- Turns a push rod that tilts a heavy robot's forearm. Datum: the crank's own axis, with y along it.
- Driven by a reducer carrier 268 across, face at y = -180, sixteen M16 on a 206 circle, one 10 mm pin.
- Steadied by a ball bearing of 100 bore and 34 width, from y = -123 to -89. Its outer ring is free to slide in the lower arm, whose face there is at y = -128.
- Rod pin 500 mm from the axis, rod's plane at y = -90. The rod's eye is 64 wide and 124 across. A tapered bearing, 75 outside and 20 wide, sits on each side, from 55 to 75 off that plane, with a seal of 72 outside inboard of it.
- A fixed wall stands at y = -212. The reducer's case, 330 across and fixed too, begins at y = -200.
- Rod force: 32 kN at rest, 76 kN in a hard stop, in either direction.
- Oily, dusty air. 200 needed a year.

The rod pulls in a plane well inboard of the drive, so the crank is bent sideways as well as turned. I make it one ductile iron sand casting: a hub, a flat web and two ears that straddle the rod's eye.

The web is 42 mm thick and tapers from 280 mm high at the hub to 124 at the pin. Near the hub its middle lies 85 mm from the rod's plane, so a 76 kN stop bends it sideways and twists it there with 6.5 kN m in all. The inner ear is tied to the web by a bridge that stays clear of the eye and runs in with R 25, since the force turns the corner there.

On the hub's inner side stands a journal, 44 mm long, for the ball bearing. The heavy load can loosen a press fit, and the sliding outer ring gives no hold along the axis. A groove for a 100 mm circlip therefore keeps the inner ring in place. Both ears are bored for bearing and seal, and tapped for six M6 cap screws.

CAD program (FreeCAD, mm):

```python
"""Crank."""

import math
import FreeCAD as App
import Part
from FreeCAD import Vector

LEVER_LENGTH = 500  # the crank, and the elbow housing's lever
ROD_Y = -90  # the rod's plane
STOCK = 3  # on machined faces of castings
LEAD_IN = 1  # chamfer of every bore and spigot that fits
BEARING_PRESS = 0.03
TOOLING_HOLE = 9  # a casting is screwed to the machine's table through these
POINT = 0.3  # a drill's point of 118 degrees is this share of its diameter long
PITCHES = {3: 0.5, 4: 0.7, 5: 0.8, 6: 1, 8: 1.25, 10: 1.5, 12: 1.75, 16: 2, 20: 2.5}
LARGE_DOWEL = (10, 24)  # a pilot centres each bolted joint between the links, and a diamond pin clocks it
GAUGE_HOLE = (6, 8)  # each axis has a pair, which a two-pin gauge enters at the axis's zero
DIRECTIONS = {"+X": (1, 0, 0), "-X": (-1, 0, 0), "+Y": (0, 1, 0), "-Y": (0, -1, 0), "+Z": (0, 0, 1), "-Z": (0, 0, -1)}
SIDES = ("-Y", "+Y")


def facing(way, x=0, y=0, z=0):
    """The plane through (x, y, z) that looks along `way`."""
    x_dir = Vector(0, 1, 0) if "X" in way else Vector(1, 0, 0)
    z_dir = Vector(*DIRECTIONS[way])
    return App.Placement(Vector(x, y, z), App.Rotation(x_dir, z_dir.cross(x_dir), z_dir, "ZXY"))


def flank(way, out, x=0, z=0, middle=0):
    """The plane that lies `out` from y = middle on the side `way`, and looks outward."""
    return facing(way, x, middle + out * DIRECTIONS[way][1], z)


def polar(radius, angle):
    return radius * math.cos(math.radians(angle)), radius * math.sin(math.radians(angle))


def ring(count, circle, start=0, skip=()):
    """Evenly spaced points on a bolt circle of that diameter."""
    return tuple(polar(circle / 2, start + 360 * k / count) for k in range(count) if k not in skip)


def outline(points):
    """A face through the corners (u, v), or (u, v, radius) where they are rounded."""
    spots = [Vector(p[0], p[1], 0) for p in points]
    ends, edges = [], []
    for k, here in enumerate(spots):
        radius = points[k][2] if len(points[k]) > 2 else 0
        if not radius:
            ends.append((here, None, here))
            continue
        back = (spots[k - 1] - here).normalize()
        on = (spots[(k + 1) % len(spots)] - here).normalize()
        half = back.getAngle(on) / 2
        reach = radius / math.tan(half)
        crown = here + (back + on).normalize() * (radius / math.sin(half) - radius)
        ends.append((here + back * reach, crown, here + on * reach))
    for k, (start, crown, end) in enumerate(ends):
        if crown is not None:
            edges.append(Part.Arc(start, crown, end).toShape())
        edges.append(Part.LineSegment(end, ends[(k + 1) % len(ends)][0]).toShape())
    return Part.Face(Part.Wire(edges))


def rectangle(u0, u1, v0, v1):
    return [(u0, v0), (u1, v0), (u1, v1), (u0, v1)]


def prism(points, at, depth, edge=0):
    """An outline drawn out along its plane's normal, with the rims of both ends rounded by `edge`."""
    solid = outline(points).extrude(Vector(0, 0, depth))
    if edge:
        rims = [e for e in solid.Edges if abs(e.Vertexes[0].Z - e.Vertexes[-1].Z) < 1e-6]
        solid = solid.makeFillet(edge, rims)
    return solid.transformed(at.toMatrix())


def slab(points, y0, y1, edge=0):
    """A side outline (x, z), from y0 to y1."""
    return prism(points, facing("-Y", y=max(y0, y1)), abs(y1 - y0), edge)


def half_section(points):
    """Half a section through the Z axis, from corners (diameter, z) or (diameter, z, radius)."""
    face = outline([(p[0] / 2, *p[1:]) for p in points])
    return face.rotated(Vector(0, 0, 0), Vector(1, 0, 0), 90)


def spun(points, at):
    solid = half_section(points).revolve(Vector(0, 0, 0), Vector(0, 0, 1), 360)
    return solid.transformed(at.toMatrix())


def drum(d, z0, z1, at, edge=0):
    return spun([(0, z0), (d, z0, edge), (d, z1, edge), (0, z1)], at)


def seat(at, d, depth=0, spigot=0, stock=0, fit=False):
    """A round face, bore or spigot. `at` lies on its mouth; `stock` stands above that."""
    top, lead = stock + 0.5, LEAD_IN * fit
    outer = [(d, -depth), (d, top)]
    inner = [(spigot, top), (spigot, -depth)]
    if lead and spigot:
        inner = [(spigot - 2 * (lead + top), top), (spigot, -lead), inner[1]]
    elif lead:
        outer = [outer[0], (d, -lead), (d + 2 * (lead + top), top)]
    return [spun(outer + inner, at)]


def holes(at, points, d, depth, pitch=0, drilled=0, reamed=False, above=0.5):
    """Like holes on one plane. With `pitch` they are tapped `depth` deep and drilled `drilled` deep."""
    # The drill's diameter, and how deep its full diameter goes.
    core, deep = d, depth
    if pitch:
        core, deep = round(d - pitch + 0.001, 1), drilled or depth + 3 * pitch
    elif reamed:
        core, deep = d - 0.2, depth + 0.5
    steps = [(d, above)]
    if core != d:
        steps += [(d, -depth), (core, -depth)]
    section = [(0, above), *steps, (core, -deep), (0, -deep - POINT * core)]
    return [spun(section, at * App.Placement(Vector(u, v, 0), App.Rotation())) for u, v in points]


def faced(at, d):
    return seat(at, d, stock=STOCK)


def bored(at, d, depth):
    return seat(at, d, depth, fit=True)


def tapped(at, points, size, depth, drilled=0):
    return holes(at, points, size, depth, PITCHES[size], drilled)


def dowelled(at, *places, dowel):
    """Holes for half a dowel, at those places on the plane's first axis."""
    return holes(at, [(u, 0) for u in places], dowel[0], dowel[1] / 2 + 1, reamed=True)


def gauged(at):
    return holes(at, [(0, 0)], *GAUGE_HOLE, reamed=True, above=2)


def radius_of(bolts):
    return math.hypot(*bolts[0])


def tooling(at, points, depth):
    return holes(at, points, TOOLING_HOLE, depth)


GAUGE_3_RISE = 36

# The shoulder's drive. Places are measured outward from the middle plane.
SHOULDER_WAY = "-Y"
HUB_Y = 193  # the link's face round the carrier
CARRIER_Y = 180
CARRIER = 268
CARRIER_BOLTS = ring(16, 206, 11.25)

# An ear with its seal, tapered roller bearing and cap; places are measured from the rod's plane.
PIVOT_FACE = 85
PIVOT_BEARING = (45, 75, 20)  # bore, outside, width
PIVOT_SEAL = (58, 72, 8)  # shaft, outside, width
PIVOT_SEAL_AT = 42
PIVOT_INSIDE = 37
PIVOT_CAP = (126, 10)  # diameter, thickness
PIVOT_SCREW = 6
PIVOT_CIRCLE = 113


def ear(way, x=0, z=0, middle=0):
    """What is machined in an ear."""
    mouth = flank(way, PIVOT_FACE, x, z, middle)
    step = PIVOT_SEAL_AT + PIVOT_SEAL[2] + 2
    return [
        faced(mouth, PIVOT_CAP[0] + 16),  # cap face
        bored(mouth, PIVOT_BEARING[1], PIVOT_FACE - step),  # bearing seat
        bored(flank(way, step, x, z, middle), PIVOT_SEAL[1], step - PIVOT_SEAL_AT),  # seal seat
        tapped(mouth, ring(6, PIVOT_CIRCLE, 30), PIVOT_SCREW, 2.5 * PIVOT_SCREW),  # cap screws
    ]


CRANK_BEARING, CRANK_BEARING_Y = (100, 180, 34), -123  # 6220; its outer ring slides in the arm, so it can't fight the reducers' bearings


def carrier_seat(hub):
    """Where a shoulder reducer's carrier is bolted to its link."""
    mouth, floor = flank(SHOULDER_WAY, HUB_Y), flank(SHOULDER_WAY, CARRIER_Y)
    return [
        faced(mouth, hub),  # hub face
        bored(mouth, CARRIER, HUB_Y - CARRIER_Y),  # carrier seat
        faced(floor, CARRIER - 2),  # carrier face
        tapped(floor, CARRIER_BOLTS, 16, 32, drilled=35),  # carrier bolts
        dowelled(floor, radius_of(CARRIER_BOLTS), dowel=LARGE_DOWEL),
    ]


CRANK_Y, CRANK_HUB, EAR = (-HUB_Y, -138), 310, 136
CRANK_JOURNAL = CRANK_BEARING[2] + 10  # its length
CRANK_CIRCLIP = [spun(rectangle(96.5, 114.5, 0, 3.15), facing("+Y", y=CRANK_BEARING_Y + CRANK_BEARING[2]))]  # circlip DIN 471 100x3
CRANK_WEB = [(0, -140), (LEVER_LENGTH, -62), (LEVER_LENGTH, 62), (0, 140)]
CRANK_PLAN = [(-10, -196), (300, -196, 100), (420, ROD_Y - PIVOT_FACE + 4, 100), (600, ROD_Y - PIVOT_FACE + 4), (600, ROD_Y - PIVOT_INSIDE - 2), (400, ROD_Y - PIVOT_INSIDE - 2, 100), (300, -154, 100), (-10, -154)]
CRANK_BRIDGE = [(272, -140, 10), (402, -140, 10), (402, 6, 10), (272, 6, 20)]  # the web's outline trims its underside
CRANK_BRIDGE_ROOT = 25  # radius by which it runs into the web
CRANK_WINDOW = [(294, -66, 10), (380, -53, 10), (380, -16, 10), (294, -16, 10)]
CRANK_INNER_EAR = [(276, -88, 10), (LEVER_LENGTH, -60), (LEVER_LENGTH, 60), (276, 2, 10)]
CRANK_FEATURES = [
    *carrier_seat(CRANK_HUB + 30),
    gauged(facing("-X", -math.sqrt(CRANK_HUB**2 / 4 - GAUGE_3_RISE**2), -170, GAUGE_3_RISE)),  # slanting gauge hole
    faced(facing("+Y", y=CRANK_BEARING_Y + CRANK_JOURNAL), CRANK_BEARING[0] + 10),  # journal end
    seat(facing("+Y", y=CRANK_BEARING_Y + CRANK_JOURNAL), CRANK_BEARING[0] + 42, CRANK_JOURNAL, spigot=CRANK_BEARING[0] + BEARING_PRESS, fit=True),  # journal
    CRANK_CIRCLIP,
    *[feature for way in SIDES for feature in ear(way, LEVER_LENGTH, middle=ROD_Y)],
    tooling(facing("+Y", y=CRANK_Y[1]), ring(6, 290, 60, skip=(5,)), CRANK_Y[1] - CRANK_Y[0] + STOCK + 1),
]


def rod_ears(x):
    """The two bosses that carry a rod pivot."""
    return [drum(EAR, PIVOT_INSIDE, PIVOT_FACE + STOCK, flank(way, 0, x, middle=ROD_Y), edge=3) for way in SIDES]


def crank_casting():
    axis, recess, floor = facing("+Y"), CARRIER - 2 * STOCK, -CARRIER_Y - STOCK
    crank = prism(CRANK_PLAN, facing("+Z", z=-200), 400)
    crank = crank.fuse(slab(CRANK_BRIDGE, -168, -20))

    # the loop where the bridge stands on the web
    root = []
    for e in crank.Edges:
        c = e.CenterOfMass
        if 271 < c.x < 403 and -160 < c.y < -125 and -141 < c.z < 7:
            root.append(e)
    crank = crank.makeFillet(CRANK_BRIDGE_ROOT, root)

    crank = crank.common(slab(CRANK_WEB, -220, 0))
    crank = crank.fuse(drum(CRANK_HUB, CRANK_Y[0] - STOCK, CRANK_Y[1], axis, edge=4))
    crank = crank.fuse([
        drum(CRANK_BEARING[0] + 14, CRANK_Y[1] - 5, CRANK_BEARING_Y - STOCK + 6, axis),
        drum(CRANK_BEARING[0] + 2 * STOCK, CRANK_Y[1], CRANK_BEARING_Y + CRANK_JOURNAL + STOCK, axis),
    ])
    crank = crank.fuse([slab(CRANK_INNER_EAR, ROD_Y + PIVOT_INSIDE + 2, ROD_Y + PIVOT_FACE - 4, edge=4), *rod_ears(LEVER_LENGTH)])
    crank = crank.removeSplitter()

    crank = crank.cut(spun([(0, -220), (recess, -220), (recess, floor), (CARRIER - 130, floor), (CARRIER - 130, -160, 10), (60, -160, 10), (60, -70), (0, -70)], axis))
    crank = crank.cut(drum(PIVOT_SEAL[0] + 4, -200, 20, facing("+Y", LEVER_LENGTH)))
    crank = crank.cut(slab(CRANK_WINDOW, -220, 0))

    # both mouths of the window
    mouths = []
    for e in crank.Edges:
        c = e.CenterOfMass
        if 293 < c.x < 381 and -67 < c.z < -15 and (c.y > -10 or c.y < -175):
            mouths.append(e)
    return crank.makeFillet(5, mouths)


piece = crank_casting()
for feature in CRANK_FEATURES:
    piece = piece.cut(feature)

result = piece
Part.show(result)
```
